This part supports the far ends of three planet pins in a joint's output stage and clamps the output bearing. Zero is the rear face of the bearing's inner ring (40 x 44.8), measured rearwards.

An aluminium flange lies inside the ring, its face at -0.1. From it stand three 5 mm pins, 15 mm from the axis, to 10.7. At 60° from each pin is an M3 thread, 16 mm out; at 45°, counter-clockwise from the front, a 3 mm dowel stands 2.9 past zero, 13.3 mm out. The planets are 13 mm across and 8 wide, between 0.3 mm washers, with 0.2 mm of play.

A 19 mm sun gear passes through the middle. Fixed gear teeth, tips on 41 mm, surround your part from 1.1 on, behind a 46.6 mm bore. Another carrier turns from 11.3. The output torque is 34.4 N m; half of each planet's 764 N lands here. 5,000 a year.

Half the torque, 17.2 N m, goes from the pins through this part back to the flange. 7075-T6 carries that at low weight. It is turned from bar, then milled from both sides.

Three 15 mm pockets, 8.7 deep, hold the planets with 1 mm of room round the tips. What stands between them are three posts that end 0.1 mm short of the flange. The dowels take their torque, 17.2 / (3 x 0.0133) = 431 N each, so the M3 screws only have to clamp. Their heads are sunk 5.5 mm from the rear.

The posts end in a rim of 43 mm, 0.8 thick, which lands on the bearing's inner ring before it meets the flange; the 0.1 mm gap makes the screws grip the ring. The 2.3 mm floor holds the pin ends in 5.03 mm holes, loose enough for six pins to enter at once. The 40.4 mm body clears the gear teeth by 0.3 mm.

CAD program (OpenSCAD, mm):

```openscad
// Output carrier. The origin is the middle of its rear face and z runs forward, so the brief's zero is at z = 11.

$fn = 180;
eps = 0.01;

EDGE = 0.3;  // lead-in chamfer
PIN_SLIP = 0.03;  // where several pins enter at once
MODULE = 0.5;
PLANETS = 3;
SUN2_TEETH = 36;
PLANET2_TEETH = 24;
PLANET2_W = 8;
ORBIT2 = MODULE * (SUN2_TEETH + PLANET2_TEETH) / 2;
PLANET_PIN_D = 5;
WASHER_T = 0.3;
END_PLAY = 0.1;
POST_CIRCLE = 32;
POST_START = 60;
CARRIER2_H = 11;
POST_H = PLANET2_W + 2 * WASHER_T + END_PLAY;
CARRIER2_D = 40.4;
CARRIER2_BORE = 20;
POST_BORE = 21;
POCKET_D = 15;
CLAMP_D = 43;
CLAMP_T = 0.8;
POST_SCREW_SEAT = 5.5;
POST_HOLE_D = 3.4;
POST_HEAD_D = 6;
// these take the posts' share of the torque
POST_PIN_D = 3;
POST_PIN_L = 6;
POST_PIN_CIRCLE = 26.6;
POST_PIN_START = 45;

FLOOR_H = CARRIER2_H - POST_H;

// Half section of the turned piece, as (radius, z) points.
CARRIER2 = [
    [CARRIER2_BORE / 2 + EDGE, 0],
    [CARRIER2_D / 2 - EDGE, 0],
    [CARRIER2_D / 2, EDGE],
    [CARRIER2_D / 2, CARRIER2_H - CLAMP_T],
    [CLAMP_D / 2, CARRIER2_H - CLAMP_T],
    [CLAMP_D / 2, CARRIER2_H],
    [POST_BORE / 2, CARRIER2_H],
    [POST_BORE / 2, FLOOR_H],
    [CARRIER2_BORE / 2, FLOOR_H],
    [CARRIER2_BORE / 2, EDGE]
];

// Children repeated once per planet around a circle of radius r.
module polar(r, start = 0) {
    for (k = [0 : PLANETS - 1])
        rotate([0, 0, start + k * 360 / PLANETS])
            translate([r, 0, 0])
                children();
}

// Hole down from z = 0 with a 90 degree countersink.
module countersunk_hole(r, sink_r, depth) {
    rotate_extrude()
        polygon([
            [0, -depth],
            [r, -depth],
            [r, r - sink_r],
            [sink_r + eps, eps],
            [0, eps]
        ]);
}

difference() {
    rotate_extrude()
        polygon(CARRIER2);

    // planet pockets and their pin holes
    translate([0, 0, FLOOR_H])
        polar(ORBIT2) {
            cylinder(d = POCKET_D, h = POST_H + eps);
            countersunk_hole((PLANET_PIN_D + PIN_SLIP) / 2, PLANET_PIN_D / 2 + EDGE, FLOOR_H + eps);
        }

    // post screws, heads at the rear
    translate([0, 0, -eps])
        polar(POST_CIRCLE / 2, POST_START) {
            cylinder(d = POST_HOLE_D, h = CARRIER2_H + 2 * eps);
            cylinder(d = POST_HEAD_D, h = POST_SCREW_SEAT + eps);
        }

    // post pins
    translate([0, 0, CARRIER2_H])
        polar(POST_PIN_CIRCLE / 2, POST_PIN_START)
            countersunk_hole((POST_PIN_D + PIN_SLIP) / 2, POST_PIN_D / 2 + 0.2, POST_PIN_L / 2 + 0.5);
}
```
